- Keeps hoses and leads in order where they leave a hollow shaft that swivels ±90°.
- It sits in a bore 30 in diameter and 9 deep at the shaft's top. A spigot fills the uppermost 3. Below it the shaft's bore is 25, and so is the hole through the spigot.
- On the axis it must hold a tube of 6 mm outside diameter, 170 long, which hangs down the shaft and carries two sensor cords.
- Round the tube pass four hoses of 4 mm, two leads of 3 and two of 2.5. They must slide and twist without chafing.
- Load: only the tube's weight and the drag of the hoses.
- 50 a year.

Eight lines round one tube suggest a disc with a ring of eight equal holes. At 4.5 mm each hole lets a 4 mm hose slide, and the thinner leads may take any of them. On a radius of 8.5 the ring reaches out to 10.75, inside the 12.5 of the bores above and below, and 2 mm of material stays between neighbours.

Acetal is slippery, but a drill leaves sharp rims in it, and a hose that twists and slides with every swivel would chafe there. So both ends of each hole are rounded to 0.5 with a form countersink. That still leaves 1 mm between neighbours at the faces, and helps the tube into the centre hole.

The disc is turned and parted off, then drilled in a jig. At 6 thick it would fill the space under the spigot with no play, and one parted slightly over would take part of the screws' pull before the column's foot, which bears the spigot, seats on the shaft's end. At general tolerances (ISO 2768-m) the bore may also be 0.2 shallow and the spigot 0.1 long, which leaves 5.7. So the disc is 5.5 ± 0.1 thick, and at worst 0.1 stays free.

Nothing pulls hard on it, so it needs no screws. The outside is 0.08 over the 30 mm bore and presses in. The centre hole is reamed 0.08 under 6, and grips the tube the same way.

CAD program (build123d, mm):

```python
"""Cord guide. Keeps the hoses and leads apart in the hollow shaft, round the cord tube; z = 0 is its underside, 9 below the shaft's top"""

import math
from build123d import *

PLASTIC_NIP = 0.08  # for a press fit in plastics
LEAD_IN = 0.5
FOOT_PILOT = 30
GUIDE_T = 5.5  # ± 0.1, in a space of 6 under the spigot
GUIDE_HOLE = 4.5
HOLE_ROUND = 0.5  # at both ends of each hole, against chafing
CORD_TUBE_D = 6
GUIDE_WAYS = {name: (8.5, 45 * k) for k, name in enumerate(("elbow hose 2", "elbow hose 1", "shoulder hose 2", "locks", "stop", "shoulder hose 1", "release", "set"))}  # radius, angle


def polar(radius, angle, centre=(0, 0)):
    return centre[0] + radius * math.cos(math.radians(angle)), centre[1] + radius * math.sin(math.radians(angle))


def half_section(*corners):
    """The sketch of a turned piece from (diameter, z) corners; a third figure chamfers the corner, or rounds it if negative."""
    points = [(corner[0] / 2, corner[1]) for corner in corners]
    with BuildSketch(Plane.XZ) as section:
        Polygon(*points, align=None)
        for point, corner in zip(points, corners):
            if len(corner) > 2:
                vertex = section.vertices().sort_by_distance(point)[0]
                chamfer(vertex, corner[2]) if corner[2] > 0 else fillet(vertex, -corner[2])
    return section.sketch


with BuildPart() as guide:
    revolve(half_section((0, 0), (FOOT_PILOT + PLASTIC_NIP, 0, LEAD_IN), (FOOT_PILOT + PLASTIC_NIP, GUIDE_T, 0.3), (0, GUIDE_T)), Axis.Z)
    with Locations([polar(*hole) for hole in GUIDE_WAYS.values()]):
        Hole(GUIDE_HOLE / 2)
    Hole((CORD_TUBE_D - PLASTIC_NIP) / 2)
    fillet([e for e in guide.edges().filter_by(GeomType.CIRCLE) if e.radius < CORD_TUBE_D], HOLE_ROUND)

result = guide.part
```
